- Job: the window in front of an underwater drone's camera, closing a dry housing.
- Datum: the housing's flat seat, z forward along the axis.
- Seat: bore 65, recess 92.4 across and 3 deep, with an O-ring groove from 76 to 81.6 across.
- A screwed ring with an opening of 71 presses the window down at z = 4.
- The camera tilts 30° up and down about a point on the axis at z = −26. Its lens stays within 25 mm of that point. The picture should look alike at every tilt.
- Load: 1.51 MPa of sea water from outside, for hours.
- Sun, salt and knocks; it is replaced when scratched.
- 400 a year.

The picture stays alike if every line of sight crosses the same wall, so both faces are spheres about the camera's pivot: radius 46 outside, 42 inside. The lens keeps 17 mm of room. I mould it in clear polycarbonate, which takes knocks that would crack acrylic. The grade must be UV-stabilised, since plain polycarbonate yellows and turns brittle in the sun.

Four millimetres is enough: 1.51 × 46 / (2 × 4) = 8.7 MPa, against a yield near 60. Pressed from outside, a thin sphere buckles before it yields. With a modulus of some 1,900 MPa under lasting load, that takes about 0.365 × 1,900 × (4 / 44)² = 5.7 MPa, nearly four times the sea's pressure. At z = 4 the sphere is 69.7 across, so it passes the ring's opening with 0.6 to spare all round.

The foot is a flange 92 across and 4 thick, with 1° of draft. It covers the groove and stands 1 mm out of the recess, so the ring clamps the window and not the housing. A sharp corner between the sphere and the flange's top would be a notch, and polycarbonate cracks from such a notch when knocked. So that corner has a radius of 0.8 mm. It takes up 0.37 of the 0.63 beside the ring, and the 0.26 left is more than the 0.2 that the flange can shift in its recess. At depth about 7.6 kN presses it on the seat. Spread over some 2,500 mm² that is 3 MPa.

The part in FreeCAD (millimetres):

```python
"""Dome."""

import math
import FreeCAD as App
import Part
from FreeCAD import Vector

DRAFT = 1
DOME_SEAT = 25
DOME_R = 46
DOME_T = 4
DOME_Y = 51
DOME_D = 92
DOME_ROUND = 0.8  # between sphere and flange, against cracks; it must clear the ring's opening


def lean(depth, angle=DRAFT):
    return depth * math.tan(math.radians(angle))


def pin(start, way, length, d, draft=0.5):
    """A boss or core pin, d across at its start, that narrows along way (or widens, with a negative draft)."""
    return Part.makeCone(d / 2, d / 2 - lean(length, draft), length, start, way)


def dome_ball(radius):
    ball = Part.makeSphere(radius)
    ball.Placement = App.Placement(Vector(0, 0, DOME_SEAT - DOME_Y), App.Rotation(Vector(0, 1, 0), 90))
    return ball


upper = Part.makeBox(2 * DOME_R, 2 * DOME_R, DOME_R, Vector(-DOME_R, -DOME_R, 0))
dome = dome_ball(DOME_R).common(upper)
dome = dome.fuse(pin(Vector(0, 0, 0), Vector(0, 0, 1), DOME_T, DOME_D, DRAFT)).removeSplitter()

# the circle where the sphere meets the top of the flange
foot = [
    e for e in dome.Edges
    if abs(e.CenterOfMass.z - DOME_T) < 0.001 and e.BoundBox.XMax < DOME_R - DOME_T
]
dome = dome.makeFillet(DOME_ROUND, foot)
dome = dome.cut(dome_ball(DOME_R - DOME_T))

result = dome
Part.show(result)
```
